- The cover shuts a servo motor's encoder in, watertight, and carries the encoder's cable receptacle. Datum: its seat on the rear shield.
- Rear shield: seat 92 mm across, bore 72 mm, 2.5 mm deep, with a 1.5 mm O-ring at its mouth, four M3 screws on an 83 mm circle at 45°.
- Inside: an encoder whose spring plate needs 65.5 mm across at the seat. Its body is 46 mm, and with its wires it reaches about 35 mm back.
- Receptacle: points up, square to the motor's axis. Flange 38 mm square, M3 screws on a 29.4 mm square, tail 25.4 mm. Under it lies a 39 mm square gasket, 2 mm thick with 5.2 mm holes, to be squeezed to 1.6 mm.
- The shield runs near 110 °C in 40 °C air, and the encoder's chips should stay as cool as they can.
- 30,000 a year.

A sealed aluminium shell also works as a cooler, so the cover is die-cast in A380 with 18 fins along its axis. They draw straight out of the die. At 15° apart, they leave the screw heads 1.4 mm of room.

The length of 41 mm comes from the gasket: 39 mm and 1 mm at each end. With a 3 mm end wall the room is 38 mm deep, about 3 mm more than the wires need. The 67 mm bore clears the spring plate.

A slide in the die forms the square tower's inside. Its top is milled down round four collars, 5 mm wide and 1.6 mm high. They stand in the gasket's holes, so the screws clamp metal on metal and the rubber is squeezed by 20 % every time. The lip that centres the cover is turned with the seat, to 71.92 mm, 0.08 mm under the bore.

CAD program (FreeCAD, mm):

```python
"""Encoder cover. Its seat on the rear shield lies at z = 0; +z runs along the motor's axis into the shield, and +y points up, toward the receptacle."""

import math
import FreeCAD as App
import Part
from FreeCAD import Vector

FRAME = 130
STOCK = 0.5  # on faces that are machined
CORE_DRAFT = 3
COVER_DRAFT = 0.75
CAST_R = 1.2
ROOT_R = 0.6
LEAD_IN = 0.5
SPIGOT_PLAY = 0.08
FRONT_T = 18
HOUSING_AT, HOUSING_L = -FRONT_T, 112
REAR_AT, REAR_T = HOUSING_AT - HOUSING_L, 6
COVER_SEAT_H = 4
COVER_AT, COVER_L = REAR_AT - REAR_T - COVER_SEAT_H, 41
COVER_FLANGE_D, COVER_FLANGE_T, COVER_D = 90.5, 3, 72.4
COVER_BORE, COVER_END_T, COVER_LIP_D, COVER_LIP_H = 67, 3, 72, 2.2
FINS, FIN_PITCH, FIN_D, FIN_T, FIN_END_R = 18, 15, 86, 2.5, 5
FIN_R = 0.8
TOWER_W, TOWER_TOP = 41.6, 50.5
COVER_PCD = 83
SHELL_HOLES = 29.4
SIGNAL_AT = COVER_AT - COVER_L / 2
WAY_R = 1.5
TOWER_WAY_W, TOWER_BOSS_R = 35, 3.5
TOWER_CORE_D, TOWER_CORE_DEPTH, TOWER_CORE_X, TOWER_CORE_Y = 3.6, 6, 16.5, 37.8  # lighten the tower's corners, outside the O-ring
GASKET_GAP = 1.6
STOP_D = 5  # collars round the screws stand in the gaskets: they set the squeeze, take the screws' pull and carry the earth
PITCH = {2: 0.4, 3: 0.5, 4: 0.7, 5: 0.8, 6: 1}
M3_THREAD, M3_DRILL, M3_CORE, M3_LEAD = 8, 9.5, 2.4, 6


def lean(depth, angle=CORE_DRAFT):
    return abs(depth) * math.tan(math.radians(angle))


def polar(radius, angle):
    return radius * math.cos(math.radians(angle)), radius * math.sin(math.radians(angle))


def swung(point, angle):
    c, s = polar(1, angle)
    return point[0] * c - point[1] * s, point[0] * s + point[1] * c


def rounded(points, radii):
    """A closed wire through the points, each corner rounded to its radius, or sharp where that is 0."""
    corners = []
    for k, (point, radius) in enumerate(zip(points, radii)):
        if radius:
            back = (points[k - 1] - point).normalize()
            ahead = (points[(k + 1) % len(points)] - point).normalize()
            half = back.getAngle(ahead) / 2
            reach = radius / math.tan(half)
            middle = point + (back + ahead).normalize() * (radius / math.sin(half) - radius)
            corners.append((point + back * reach, middle, point + ahead * reach))
        else:
            corners.append((point,))
    edges = []
    for k, corner in enumerate(corners):
        if len(corner) == 3:
            edges.append(Part.Arc(*corner).toShape())
        edges.append(Part.LineSegment(corner[-1], corners[(k + 1) % len(corners)][0]).toShape())
    return Part.Wire(edges)


def revolved(points, round_at=(), radius=CAST_R):
    """A half section through (radius, z) points, revolved; the corners whose numbers are in round_at are rounded."""
    radii = [radius if k in round_at else 0 for k in range(len(points))]
    half = Part.Face(rounded([Vector(r, 0, z) for r, z in points], radii))
    return half.revolve(Vector(0, 0, 0), Vector(0, 0, 1), 360)


COVER_HOLES = [polar(COVER_PCD / 2, 45 + 90 * k) for k in range(4)]
SHELL_SCREWS = [swung((SHELL_HOLES / 2, SHELL_HOLES / 2), 90 * k) for k in range(4)]
COVER_LIP_R = (COVER_LIP_D - SPIGOT_PLAY) / 2
COVER_LIP = [(COVER_LIP_R - LEAD_IN, COVER_LIP_H), (COVER_LIP_R, COVER_LIP_H - LEAD_IN), (COVER_LIP_R, 0)]


def faced(profile, beyond):
    """What is turned off outside a spigot's profile, out to the corners, and beyond its end."""
    return revolved([(0, beyond), (0, profile[0][1]), *profile, (FRAME, profile[-1][1]), (FRAME, beyond)])


TOWER_FACE = App.Placement(Vector(0, TOWER_TOP, SIGNAL_AT - COVER_AT), App.Rotation(Vector(1, 0, 0), -90))
CAST_STOP_R = STOP_D / 2 + STOCK


def on_tower(shape):
    """Moves a shape from the origin to the tower's face, its +z pointing outward."""
    return shape.transformed(TOWER_FACE.toMatrix())


def cover_room():
    """What the die's core forms inside the encoder cover."""
    floor, mouth = COVER_END_T - COVER_L, COVER_LIP_H + STOCK
    return revolved([(0, floor), (COVER_BORE / 2 - lean(mouth - floor, 1.6), floor), (COVER_BORE / 2, mouth), (0, mouth)], (1,))


def way_outline(z, inset):
    """The way's cross shape, which leaves room for the bosses round the screws."""
    end, side = TOWER_WAY_W / 2 - inset, SHELL_HOLES / 2 - TOWER_BOSS_R - inset
    points, radii = [], []
    for k in range(4):
        for corner in ((end, -side), (end, side), (side, side)):
            points.append(Vector(*swung(corner, 90 * k), z))
        radii += [WAY_R - inset, WAY_R - inset, TOWER_BOSS_R + inset]
    return rounded(points, radii)


def tower_room():
    """What the die's slide forms: the way from the receptacle down to the encoder."""
    depth = TOWER_TOP - (COVER_BORE / 2 - 10)
    way = Part.makeLoft([way_outline(STOCK, 0), way_outline(STOCK - depth, lean(depth, 1.5))], True, True)
    leads = [
        Part.makeCone(M3_CORE / 2 - 0.2, M3_CORE / 2, M3_LEAD + 1, Vector(x, y, GASKET_GAP + STOCK - M3_LEAD - 1))
        for x, y in SHELL_SCREWS
    ]  # leads the tap drill
    return on_tower(way.fuse(leads))


def drum_outline(z, inset):
    """The drum with its fins, rounded at their roots and ends."""
    drum_r, side, end = COVER_D / 2 - inset, FIN_T / 2 - inset, FIN_D / 2 - inset
    root_r, end_r = FIN_R + inset, FIN_R - inset
    root_y = side + root_r
    root_x = math.sqrt((drum_r + root_r) ** 2 - root_y ** 2)
    foot = (root_x * drum_r / (drum_r + root_r), root_y * drum_r / (drum_r + root_r))
    to_mid = Vector(-root_x, -root_y, 0).normalize() + Vector(0, -1, 0)
    to_mid.normalize()
    root_mid = (root_x + root_r * to_mid.x, root_y + root_r * to_mid.y)
    bulge = end_r * math.sqrt(0.5)
    end_mid = (end - end_r + bulge, side - end_r + bulge)
    upper = [(end, side - end_r), end_mid, (end - end_r, side), (root_x, side), root_mid, foot]
    lower = [(x, -y) for x, y in reversed(upper)]

    first = 270 - FIN_PITCH * (FINS - 1) / 2
    fins = []
    for k in range(FINS):
        fins.append([Vector(*swung(p, first + FIN_PITCH * k), z) for p in lower + upper])
    edges = []
    for k, p in enumerate(fins):
        gap_mid = first + FIN_PITCH * (k + 0.5) if k < FINS - 1 else 90
        edges += [
            Part.Arc(p[0], p[1], p[2]).toShape(),
            Part.LineSegment(p[2], p[3]).toShape(),
            Part.Arc(p[3], p[4], p[5]).toShape(),
            Part.LineSegment(p[5], p[6]).toShape(),
            Part.Arc(p[6], p[7], p[8]).toShape(),
            Part.LineSegment(p[8], p[9]).toShape(),
            Part.Arc(p[9], p[10], p[11]).toShape(),
            Part.Arc(p[11], Vector(*polar(drum_r, gap_mid), z), fins[(k + 1) % FINS][0]).toShape(),
        ]
    return Part.Wire(edges)


def tower_outline(z, inset):
    x, low, high = TOWER_W / 2 - inset, inset, TOWER_TOP + 2 * STOCK - inset
    return Part.makePolygon([Vector(-x, low, z), Vector(x, low, z), Vector(x, high, z), Vector(-x, high, z), Vector(-x, low, z)])


def encoder_cover_casting():
    """Parted at its seat."""
    drum_lean = lean(COVER_L - COVER_FLANGE_T, COVER_DRAFT)
    tip = FIN_D / 2 - drum_lean
    casting = Part.makeLoft([drum_outline(-COVER_FLANGE_T, 0), drum_outline(-COVER_L, drum_lean)], True, True)
    casting = casting.common(revolved([(0, -COVER_L), (tip + 0.05, -COVER_L), (tip + 1, 0), (0, 0)], (1,), FIN_END_R))
    flange = Part.makeCone(COVER_FLANGE_D / 2 - lean(COVER_FLANGE_T), COVER_FLANGE_D / 2, COVER_FLANGE_T + STOCK, Vector(0, 0, -COVER_FLANGE_T))
    casting = casting.fuse(flange).removeSplitter()
    tower = Part.makeLoft([tower_outline(STOCK, 0), tower_outline(-COVER_L, lean(COVER_L + STOCK, COVER_DRAFT))], True, True)
    casting = casting.fuse(tower).removeSplitter()

    # where the tower's sides meet the drum and the flange
    roots = []
    for e in casting.Edges:
        c = e.CenterOfMass
        side = TOWER_W / 2 - lean(STOCK - c.z, COVER_DRAFT)
        if abs(abs(c.x) - side) < 0.01 and 0 < c.y < TOWER_TOP - 1 and -COVER_L + 0.1 < c.z < STOCK - 0.1:
            roots.append(e)
    casting = casting.makeFillet(ROOT_R, roots)

    lip = Part.makeCone(COVER_LIP_R + STOCK + lean(COVER_LIP_H), COVER_LIP_R + STOCK, COVER_LIP_H, Vector(0, 0, STOCK))
    casting = casting.fuse(lip).removeSplitter()
    casting = casting.cut(cover_room())
    for x in (-TOWER_CORE_X, TOWER_CORE_X):
        casting = casting.cut(
            Part.makeCone(TOWER_CORE_D / 2 - lean(TOWER_CORE_DEPTH), TOWER_CORE_D / 2, TOWER_CORE_DEPTH + STOCK, Vector(x, TOWER_CORE_Y, -TOWER_CORE_DEPTH))
        )
    casting = casting.cut(on_tower(Part.makeBox(2 * TOWER_W, 2 * COVER_L, 2, Vector(-TOWER_W, -COVER_L, STOCK))))  # the slide's face
    stops = [on_tower(Part.makeCone(CAST_STOP_R + lean(GASKET_GAP), CAST_STOP_R, GASKET_GAP, Vector(x, y, STOCK))) for x, y in SHELL_SCREWS]
    casting = casting.fuse(stops).removeSplitter()
    return casting.cut(tower_room())


cover = encoder_cover_casting()
cover = cover.cut(faced(COVER_LIP, 2 * COVER_LIP_H))
cover = cover.cut(on_tower(Part.makeBox(2 * TOWER_W, 2 * COVER_L, 2 * GASKET_GAP, Vector(-TOWER_W, -COVER_L, 0))))
cover = cover.fuse([on_tower(Part.makeCylinder(STOP_D / 2, GASKET_GAP, Vector(x, y, 0))) for x, y in SHELL_SCREWS]).removeSplitter()
for x, y in SHELL_SCREWS:
    top, down = Vector(x, y, GASKET_GAP), Vector(0, 0, -1)
    drilled = Part.makeCylinder((3 - PITCH[3]) / 2, M3_DRILL + GASKET_GAP, top, down)
    threaded = Part.makeCylinder(3 / 2, M3_THREAD + GASKET_GAP, top, down)
    cover = cover.cut(on_tower(drilled.fuse(threaded)))
for x, y in COVER_HOLES:
    cover = cover.cut(Part.makeCylinder(3.4 / 2, COVER_FLANGE_T, Vector(x, y, -COVER_FLANGE_T)))

result = cover.removeSplitter()
Part.show(result)
```
